On a hand-operated screw clamp for welding work, a threaded spindle presses down on steel tube. Its end must not dig into the tube or scuff it, so a separate foot is needed between the two.

- The spindle ends in a ball 6.4 mm across. Measured from the ball's centre, a neck 4.4 mm across runs up for 6 mm, then widens at 45 degrees to the M8 thread.
- The foot carries up to 2,800 N of thrust from the ball into the work.
- It stands still on the work while the spindle turns.
- It tilts at least 15 degrees every way, to lie flat on work that is not square to the spindle.
- It stays on the spindle when the clamp is lifted or dropped.
- 1,200 are made a year, for use among spatter and grinding dust in a workshop where bare steel rusts.

A bare ball would dent the tube, so the pad spreads the thrust over a flat face 13 mm across: 2,800 / (π / 4 x 13²) = 21 MPa.

The socket is a plain 6.6 mm drilled hole. The ball rests in the cone left by the drill's point, which centres it and needs no ball-shaped cutter. Under the tip of that cone, 3.3 mm of steel remains.

To keep the pad on, its rim is rolled in over the ball, from 6.6 to 5.8 mm. That is 0.6 mm less than the ball, yet wide enough for the 4.4 mm neck to tilt by more than 16 degrees. The rim ends 2 mm above the ball's centre, well below the place where the spindle widens.

Mild steel S235 suits this, because the 1.5 mm rim has to bend without cracking. The pad is turned from bar, tumbled and zinc plated against rust before the rim is closed at assembly. Outside, it tapers from the 13 mm foot to the slim rim.

CAD program (CadQuery, mm):

```python
"""Clamp pad. Its rim is rolled in over the spindle's ball.

The origin is the middle of the face on the work; the ball's centre is PIVOT_Z above it.
"""

from math import radians, sin, tan
import cadquery as cq

DRILL_POINT = radians(118 / 2)
PAD_D, PAD_T, PAD_H, SOCKET_D, SOCKET_WALL, MOUTH_D = 13, 2.5, 9, 6.6, 1.5, 5.8
PIVOT_Z = 7
PIVOT_D = 6.4
SEAT_Z = PIVOT_Z - PIVOT_D / 2 / sin(DRILL_POINT)  # the ball turns in the drill's cone

pad = (
    cq.Workplane("XZ")
    .polyline([
        (0, 0), (PAD_D / 2, 0), (PAD_D / 2, PAD_T), (SOCKET_D / 2 + SOCKET_WALL, PIVOT_Z),
        (MOUTH_D / 2 + SOCKET_WALL, PAD_H), (MOUTH_D / 2, PAD_H), (SOCKET_D / 2, PIVOT_Z),
        (SOCKET_D / 2, SEAT_Z + SOCKET_D / 2 / tan(DRILL_POINT)), (0, SEAT_Z),
    ])
    .close()
    .revolve(360, (0, 0), (0, 1))
)

result = pad
```
